A drone's arm swings in a yoke. A servo drives one side; on the other, a small ball bearing in the yoke runs on the piece you're designing, which stands on a fixed bracket.

Measure from the bracket's outer face, which has a 4.2 mm hole on the joint's axis; the M3 thread is in a clinch nut pressed in from behind, and starts 1.1 mm below the face. The bearing's inner ring is 6 mm in bore and 7.4 mm outside, and lies from 2.1 to 5.1 mm out. Its outer ring starts at 7.8 mm diameter. The bearing must be free to float at least 0.5 mm either way, yet must not be able to leave the yoke outwards. The servo sets the axis, and the thread may lie 0.25 mm off it. Radial load is 16 N, with slow swinging. Dry, indoors. Ten a year.

The bearing has to slide on this piece for years without rust, so it is turned from 303 stainless. The journal is 5.97 mm, which leaves 0.03 mm in the bearing's bore.

It is 6 mm long, so the ring can move 0.9 mm outwards before it meets a 7.5 mm head, 1.5 mm thick. That head covers the inner ring but stays inside the 7.8 mm where the outer ring begins, so it never rubs on the moving part.

The bore is 3.6 mm for an M3 screw. That gives 0.3 mm of shift in every direction, enough for the 0.25 mm error: the standoff settles on the servo's axis, and then the screw is tightened. The foot is 5.37 mm across inside its chamfer, so it spans the bracket's 4.2 mm hole, and with the full 0.25 mm of error still overlaps the hole's edge by 0.3 mm on the narrow side. Bending at the foot is 16 N × 3.6 mm over 12 mm³, about 5 MPa.

CAD program (CadQuery, mm):

```python
"""Idler standoff. The joint's floating side: the bearing slides on it, and its head keeps the bearing in the yoke.
Its bore is wide, and its screw is tightened last, so that it settles on the servo's axis. z = 0 is the face on the bracket."""

import cadquery as cq

IDLER_BORE = 6
STANDOFF_D, STANDOFF_L, STANDOFF_BORE, STANDOFF_HEAD_D, STANDOFF_HEAD_T = IDLER_BORE - 0.03, 6, 3.6, 7.5, 1.5


def turned(profile):
    """A solid of revolution about z from (radius, z) corners."""
    return cq.Workplane("XZ").polyline(profile).close().revolve(360, (0, 0), (0, 1))


r, bore, head, top = STANDOFF_D / 2, STANDOFF_BORE / 2, STANDOFF_HEAD_D / 2, STANDOFF_L + STANDOFF_HEAD_T

result = turned([(bore, 0), (r - 0.3, 0), (r, 0.3), (r, STANDOFF_L), (head, STANDOFF_L), (head, top - 0.3), (head - 0.3, top), (bore, top)])
```
